This plate is the fixed spine of a small lift inside a medical cart's column. Datum: middle of the foot, on the front face; Y sideways, Z up.

- Two 15 mm guide rails, 340 long from Z 222, stand on its side edges. Their seats are 282 apart, centre planes 12.5 behind the front. M4 from Z 242, six at 60 pitch.
- Ball screw 25 in front; supports on M6 at Y ±23, Z 283, 296 and 562.
- The screw's motor, 60 square, reaches 5 behind the front from Z 53 to 195. Its bracket, Y ±32, reaches 9 behind, up to Z 203.
- Base plate: M8 from below at Y ±47 and ±78, 10 behind the front.
- Gussets: M6 at Y ±47, Z 57 and 157.
- Switches: M3 at Y 36 and 45, Z 328 and 526.
- Cable saddle: M4 at Y -120 and -106, Z 457.
- Cables come through the plate from 20 mm grommets in the wall behind it: at Y 0, Z 82; Y 85, Z 397; Y -100, Z 537.

The screw pushes with 1,100 N at peak. Keep it light. 30 a year.

The two rails must be parallel, and that settles the process. I laser-cut 20 mm 6061 plate oversize, then mill both edges and rail seats in one set-up. A shoulder 3 mm high, along the front of each edge, locates the rail while its screws are tightened.

Strength isn't the limit. The screw's 1,100 N acts 35 mm from the plate's middle: 38.5 Nm, or about 6 MPa at the weakest section, across the M6 holes at Z 57 or 157, even without the gussets. The thickness serves the 15 mm rail seats and the M8 threads in the foot.

So the plate can be opened up. A middle window, 70 mm wide, clears the motor by 5 mm and the bracket by 3 mm at each side. Six side windows save about 2.7 kg. They leave rims of at least 23 mm, enough for the rails' blind M4 holes, which are about 15 mm deep. The middle window and two of the side ones also let the cables through.

A 60 mm bar remains between the upper side windows for the cable saddle's screws.

The part in CadQuery (millimetres):

```python
"""Upright. X points to the front; the brief's datum, the middle of the foot on the front face, lies at (35, 0, 133) here."""

import cadquery as cq

CAB_HALF = 175
BASE_TOP = 133
COLUMN_FRONT = 110
COVER_WALL = 4
COVER_X, COVER_Y = COLUMN_FRONT - COVER_WALL, CAB_HALF - COVER_WALL  # the cover's inner faces
STROKE = (-20, 150)
BLOCK_HEIGHT = 28
RAIL_X = 22.5
SHIM = 2                                            # between the cover and its blocks and nut: 1.5 to 2.5 as measured, so an M4 x 10 enters a block's 5 deep thread by 3.5 to 4.5
RAIL_Y = COVER_Y - SHIM - BLOCK_HEIGHT
RAIL_BOTTOM = 355
RAIL_PITCH = 60
RAIL_HOLES = [RAIL_BOTTOM + 20 + RAIL_PITCH * k for k in range(6)]
UPRIGHT_BACK, UPRIGHT_FACE, UPRIGHT_TOP, RAIL_SHOULDER = 15, 35, 720, 3
UPRIGHT_BOLTS = (-78, -47, 47, 78)
NUT_Z = 495
FIXED_END_Z, FLOAT_END_Z, SUPPORT_HOLES = 410, 685, 46  # BK12 and BF12
GUSSET_Y = 47
GUSSET_SCREWS = (190, 290)
SWITCH_Y, SWITCH_Z = 36, (NUT_Z + STROKE[0] - 14, NUT_Z + STROKE[1] + 14)
SADDLE_HEIGHT = 15
SADDLE_HOLES = (16, 30)
SADDLES, SADDLE_FEET = [(UPRIGHT_FACE + SADDLE_HEIGHT, -136, 590), (COVER_X - SADDLE_HEIGHT, -37, 660)], (1, -1)
SADDLE_SCREWS = [[(y + side * along, z) for along in SADDLE_HOLES] for (_, y, z), side in zip(SADDLES, SADDLE_FEET)]
PITCH = {2: 0.4, 2.5: 0.45, 3: 0.5, 4: 0.7, 5: 0.8, 6: 1, 8: 1.25}
CLEAR = {2: 2.4, 2.5: 2.9, 3: 3.4, 4: 4.5, 5: 5.5, 6: 6.6, 8: 9}
CORE = {2: 1.6, 2.5: 2.05, 3: 2.5, 4: 3.3, 5: 4.2, 6: 5, 8: 6.8}


def about(middle, size):
    return (middle - size / 2, middle + size / 2)


def blind_threads(body, plane, spots, d, depth):
    """Thread to depth, the tap drill two and a half pitches further, and its point."""
    drilled = depth + 2.5 * PITCH[d]
    drill = (
        cq.Workplane("XZ")
        .polyline([
            (0, 0), (d / 2, 0), (d / 2, -depth), (CORE[d] / 2, -depth),
            (CORE[d] / 2, -drilled), (0, -drilled - 0.3 * CORE[d]),
        ])
        .close()
        .revolve(360, (0, 0, 0), (0, 1, 0))
        .val()
    )
    return (
        body.copyWorkplane(cq.Workplane(plane))
        .pushPoints(spots)
        .cutEach(lambda loc: drill.moved(loc), True)
    )


UPRIGHT_WINDOWS = [((-35, 35), (160, 350))] + [(sorted((s * a, s * b)), zs) for s in (-1, 1)
                                               for a, b, zs in ((68, 118, (170, 340)), (52, 115, (380, 560)), (52, 115, (620, 700)))]
FIXED_END_HOLES = [(y, FIXED_END_Z + dz) for y in about(0, SUPPORT_HOLES) for dz in (6, 19)]
FLOAT_END_HOLES = [(y, FLOAT_END_Z + 10) for y in about(0, SUPPORT_HOLES)]
SWITCH_HOLES = [(SWITCH_Y + dy, z) for z in SWITCH_Z for dy in (0, 9)]

# The rails lie on its edges, against a shoulder
thick, seat = UPRIGHT_FACE - UPRIGHT_BACK, RAIL_X + 7.5
height = UPRIGHT_TOP - BASE_TOP
upright = (
    cq.Workplane("XY", origin=(UPRIGHT_BACK, 0, BASE_TOP))
    .box(seat - UPRIGHT_BACK, 2 * RAIL_Y, height, centered=(False, True, False))
    .union(
        cq.Workplane("XY", origin=(seat, 0, BASE_TOP))
        .box(UPRIGHT_FACE - seat, 2 * (RAIL_Y + RAIL_SHOULDER), height, centered=(False, True, False))
    )
)

for ys, zs in UPRIGHT_WINDOWS:
    upright = upright.cut(
        cq.Workplane("YZ", origin=(UPRIGHT_BACK, 0, 0))
        .center(sum(ys) / 2, sum(zs) / 2)
        .rect(ys[1] - ys[0], zs[1] - zs[0])
        .extrude(thick)
        .edges("|X")
        .fillet(6)
    )

for side in (-1, 1):
    edge = cq.Plane(origin=(RAIL_X, side * RAIL_Y, 0), xDir=(0, 0, 1), normal=(0, side, 0))
    upright = blind_threads(upright, edge, [(z, 0) for z in RAIL_HOLES], 4, 12)

foot = cq.Plane(origin=(UPRIGHT_BACK + thick / 2, 0, BASE_TOP), xDir=(0, 1, 0), normal=(0, 0, -1))
upright = blind_threads(upright, foot, [(y, 0) for y in UPRIGHT_BOLTS], 8, 18)

face = cq.Plane(origin=(UPRIGHT_FACE, 0, 0), xDir=(0, 1, 0), normal=(1, 0, 0))
upright = blind_threads(upright, face, SWITCH_HOLES, 3, 8)
upright = (
    upright.copyWorkplane(cq.Workplane(face))
    .pushPoints([(side * GUSSET_Y, z) for side in (-1, 1) for z in GUSSET_SCREWS])
    .hole(CLEAR[6])
    .pushPoints(FIXED_END_HOLES + FLOAT_END_HOLES)
    .hole(6)
    .pushPoints(SADDLE_SCREWS[0])
    .hole(CLEAR[4])
)

result = upright
```
